Two of the motors in a drone's camera gimbal are screwed in through the open back of a round housing. Each opening then needs a lid.
- Housing: aluminium casting, painted black, Ø34.4 outside, Ø30 bore, flat rim; take the rim as z = 0, outward positive.
- In one of the two housings a notch for the leads, 4.4 wide and about as deep, runs from the rim through the wall. The leads are bedded in it in black silicone, flush with the outside.
- Behind it: screw heads, the nearest at z = -3.7, and fine leads up to z = -2.5.
- The lid is bonded on, and should look like part of the housing.
- No load but handling. Rain, -28 to 54 °C.
- 600 a year, two to a drone.

With no load to carry, fit and looks decide. The cap is turned from 6061 bar and anodised black, spigot first, which needs no tool of its own.

The disc is Ø34.4, flush with the housing, and 1.5 mm thick, with a 0.7 mm chamfer round its outer edge. A spigot of Ø29.9 centres it in the bore and leaves 0.05 mm all round for adhesive. It is 1.5 mm long: enough to guide the cap, and 1 mm short of the leads. A small chamfer on its end helps it in. Across the notch there is no rim to bond to, so the silicone there must reach up to disc and spigot to keep the rain out.

The part in FreeCAD (millimetres):

```python
"""Motor cap."""

import FreeCAD as App
import Part
from FreeCAD import Vector

LEAD_IN = 0.3
CAN_D = 34.4
CAN_BORE = 30
CAP_T = 1.5

spigot = Part.makeCylinder((CAN_BORE - 0.1) / 2, 1.5, Vector(0, 0, -1.5))
spigot = spigot.makeChamfer(LEAD_IN, [e for e in spigot.Edges if abs(e.CenterOfMass.z + 1.5) < 1e-4])

flange = Part.makeCylinder(CAN_D / 2, CAP_T)
flange = flange.makeChamfer(0.7, [e for e in flange.Edges if abs(e.CenterOfMass.z - CAP_T) < 1e-4])

cap = spigot.fuse(flange).removeSplitter()

result = cap
Part.show(result)
```
